Cooling air leaves a drone's equipment bay through the small end of its tail cone, and this piece guards that opening. The cone's end is flat, 32 mm wide, and reaches 13 mm above and 18 mm below the parting line, with a wall of 1.5 mm to bond to. At least 250 mm² must stay open, yet nothing thicker than 9 mm may get in. The outside should continue the cone without a step. Loads are negligible, but the piece sits in rain and sun. Yearly need: 150.

A guard this small could be mesh glued in a frame, but that is two pieces and a fiddly bond. One resin print does both jobs and needs no tool at 150 a year.

It is a plate 4 mm thick with the cone's own outline, so the surface runs on. The round mouth is 23 mm across and centred 2.5 mm below the parting, the middle of the end's height. That leaves more than 3 mm of ring all round, which covers the cone's 1.5 mm rim.

A cross of 2.6 mm bars with an 8 mm hub splits the mouth into four. The widest thing that passes is 7.5 mm thick. The open area is 415 mm² less about 130 mm² for hub and bars, so some 285 mm² remains. It is painted against the sun.

The part in build123d (millimetres):

```python
"""Air outlet. A dark ring with a barred mouth, bonded on the tail cone's end."""

import math
from bisect import bisect
from typing import Callable, NamedTuple
from build123d import *

bond = 0.15
parting = 0.09  # half the glue line between two formed halves
pod_rows = ((-566, 16, 13, 18, 2, 2), (-510, 44, 37, 56, 2.1, 2.2), (-440, 66, 59, 92, 2.2, 2.4), (-340, 84, 80, 126, 2.3, 2.7), (-200, 98, 100, 153, 2.4, 3),
            (0, 108, 113, 166, 2.5, 3.4), (200, 109, 110, 168, 2.6, 3.5), (400, 106, 91, 164, 2.6, 3.5), (510, 98, 66, 150, 2.6, 3.2))
pod_draft = 0.06  # slope at the parting
UP = (0, 0, 1)
AHEAD = (0, 1, 0)
AFT = (0, -1, 0)


def between(rows, at):
    """The row at that station, on curves that pass through the given rows and never overshoot them."""
    steps = [b[0] - a[0] for a, b in zip(rows, rows[1:])]
    rates = [[(v - u) / h for u, v in zip(a, b)] for a, b, h in zip(rows, rows[1:], steps)]
    slopes = [rates[0], *([2 * p * q / (p + q) if p * q > 0 else 0 for p, q in zip(a, b)] for a, b in zip(rates, rates[1:])), rates[-1]]
    k = bisect([r[0] for r in rows], at) - 1
    if not 0 <= k < len(steps):
        end = 0 if k < 0 else -1
        return [v + s * (at - rows[end][0]) for v, s in zip(rows[end], slopes[end])][1:]
    t, h = (at - rows[k][0]) / steps[k], steps[k]
    return [(1 + 2 * t) * (1 - t) ** 2 * a + t * (1 - t) ** 2 * h * p + t * t * (3 - 2 * t) * b + t * t * (t - 1) * h * q for a, b, p, q in zip(rows[k], rows[k + 1], slopes[k], slopes[k + 1])][1:]


def spaced(first, last, count):
    return [first + (last - first) * k / (count - 1) for k in range(count)]


def spline(point, count):
    """A smooth edge through point(t), t from 0 to 1."""
    ends = [(point(t + 0.001) - point(t - 0.001)) * 500 for t in (0, 1)]
    return Edge.make_spline([point(t) for t in spaced(0, 1, count + 1)], ends, parameters=spaced(0, 1, count + 1), scale=False)


def closed(first, second):
    """The outline of two edges that run side by side, joined by lines where their ends lie apart."""
    return Wire([first, second, *(Edge.make_line(first @ t, second @ t) for t in (0, 1) if (first @ t - second @ t).length > 1e-4)])


class Form(NamedTuple):
    """An outer surface. point(station, t, side): t runs from rim to rim of the upper (1) or lower (-1) half; axis: the way the stations go; cut(t): the way a trimmed rim faces."""
    point: Callable
    axis: Vector
    cut: Callable
    count: int

    def under(self, station, t, side, depth):
        """The point of that section which lies depth under the surface."""
        along = self.point(station + 0.5, t, side) - self.point(station - 0.5, t, side)
        normal = along.cross(self.point(station, t + 1e-6, side) - self.point(station, t - 1e-6, side)).normalized() * side
        inward = normal - self.axis * normal.dot(self.axis) - self.cut(t) * normal.dot(self.cut(t))
        return self.point(station, t, side) + inward * (depth / inward.dot(normal))

    def edge(self, station, side, depth=0, last=1):
        return spline(lambda t: self.under(station, t * last, side, depth), self.count)

    def outline(self, station, depth=0, last=1):
        return closed(self.edge(station, 1, depth, last), self.edge(station, -1, depth, last))

    def body(self, stations, depth=0, last=1):
        return Solid.make_loft([self.outline(s, depth, last) for s in stations])

    def wall(self, station, side, inner, outer=0):
        """One half's section, with its rims clear of the other half."""
        face = lambda depth: spline(lambda t: self.under(station, t, side, depth) + Vector(UP) * side * parting * (2 * t - 1) ** 8, self.count)
        return closed(face(outer), face(inner))

    def skin(self, stations, side, inner, outer=0):
        return Solid.make_loft([self.wall(s, side, inner, outer) for s in stations])


def drafted(half, high, z, draft):
    """The half width that leaves the parting at the draft's slope."""
    return half - draft * z * (1 - z / high)


def oval(t, side, y, half, top, bottom, full_top, full_bottom, draft=pod_draft):
    """A point of a section of the pod, from its left to its right rim."""
    high, power = (top, full_top) if side > 0 else (bottom, full_bottom)
    c, s = math.cos(math.pi * t), math.sin(math.pi * t)
    r = (abs(c) ** power + abs(s) ** power) ** (-1 / power)
    return Vector(-drafted(half, high, high * r * s, draft) * r * c, y, side * high * r * s)


HULL = Form(lambda y, t, side: oval(t, side, y, *between(pod_rows, y)), Vector(AHEAD), lambda t: Vector(UP) * (2 * t - 1) ** 2, 16)
cone_end = pod_rows[0][0]

with BuildPart() as part:
    extrude(Face(HULL.outline(cone_end - bond)), 4, dir=AFT)
    with BuildSketch(Plane.XZ.offset(-cone_end)):
        with Locations((0, -2.5)):
            Circle(11.5)
            Rectangle(30, 2.6, mode=Mode.SUBTRACT)
            Rectangle(2.6, 30, mode=Mode.SUBTRACT)
            Circle(4, mode=Mode.SUBTRACT)
    extrude(amount=5, mode=Mode.SUBTRACT)

result = part.part
```
